A porcelain bushing carries an M12 brass stem down its middle into a tank of hot oil. At its lower end we need a piece that centres the stem, passes its pull to the porcelain and stops it from turning when somebody tightens a cable above.

Measure from the porcelain's lower end face. That face is flat out to 58 mm across, with a 30 mm bore. A groove 21 wide and 7 deep runs straight across it. Fixed on the stem is a thin hexagon nut, 18 mm across flats and 6 thick, which pulls upward against your piece. Ring terminals are clamped against the nut's underside and must bear on the nut alone.

Oil has to rise into the bore, and air has to get out. The bore is sealed at its top, and the tank is filled under vacuum, so the air is drawn out at the lower end. We build 1800 bushings a year.

Two locks in series hold the stem: nut to disc, and disc to porcelain. The disc is 50 mm across and 10 thick. On top, a key 20 wide and 6 high lies in the 21 x 7 groove, so the disc seats on the end face and not on the groove's floor. Underneath, a slot 18.3 wide takes the nut's flats. It is 5 deep, so the 6 mm nut stands 1 mm proud and the terminals bear on it alone.

A 28.5 mm spigot reaches 12 mm up and finds the 30 mm bore. Its sides are cut flat to the key's width. Beside these flats, two 8 mm holes open partly into the bore and let oil in and air out.

Phenolic laminate stands hot oil and is kinder to fired porcelain than metal. The disc is turned, then the key, slot and holes are milled.

The model, in CadQuery:

```python
"""Tail disc."""

import cadquery as cq

HV_BORE = 30
TAIL_DISC_D, TAIL_DISC_T, TAIL_DISC_BORE, TAIL_SPIGOT_D, TAIL_SPIGOT_H = 50, 10, 12.5, HV_BORE - 1.5, 12
TAIL_KEY_W = 20
TAIL_KEY_H = 6
TAIL_SLOT_W, TAIL_SLOT_H = 18.3, 5  # it takes the flats of the soldered tail nut, so that a cable cannot turn the stem
TAIL_WAY_X, TAIL_WAY_D = 15, 8  # oil rises into the bushing through these
EDGE = 1
UP = (True, True, False)


def make_tail_disc():
    r, bore, spigot = TAIL_DISC_D / 2, TAIL_DISC_BORE / 2, TAIL_SPIGOT_D / 2
    disc = (
        cq.Workplane("XZ")
        .polyline([
            (bore, -TAIL_DISC_T),
            (r, -TAIL_DISC_T),
            (r, TAIL_KEY_H),
            (spigot, TAIL_KEY_H),
            (spigot, TAIL_SPIGOT_H - EDGE),
            (spigot - EDGE, TAIL_SPIGOT_H),
            (bore, TAIL_SPIGOT_H),
        ])
        .close()
        .revolve(360, (0, 0), (0, 1))
    )
    sides = cq.Workplane("XY").rarray(TAIL_KEY_W + r, 1, 2, 1).box(r, TAIL_DISC_D, TAIL_SPIGOT_H, centered=UP)
    bottom = cq.Workplane("XY", origin=(0, 0, -TAIL_DISC_T))
    ways = bottom.rarray(2 * TAIL_WAY_X, 1, 2, 1).circle(TAIL_WAY_D / 2).extrude(TAIL_DISC_T + TAIL_SPIGOT_H)
    slot = bottom.box(TAIL_DISC_D + EDGE, TAIL_SLOT_W, TAIL_SLOT_H, centered=UP)
    return disc.cut(sides).cut(ways).cut(slot)


result = make_tail_disc()
```
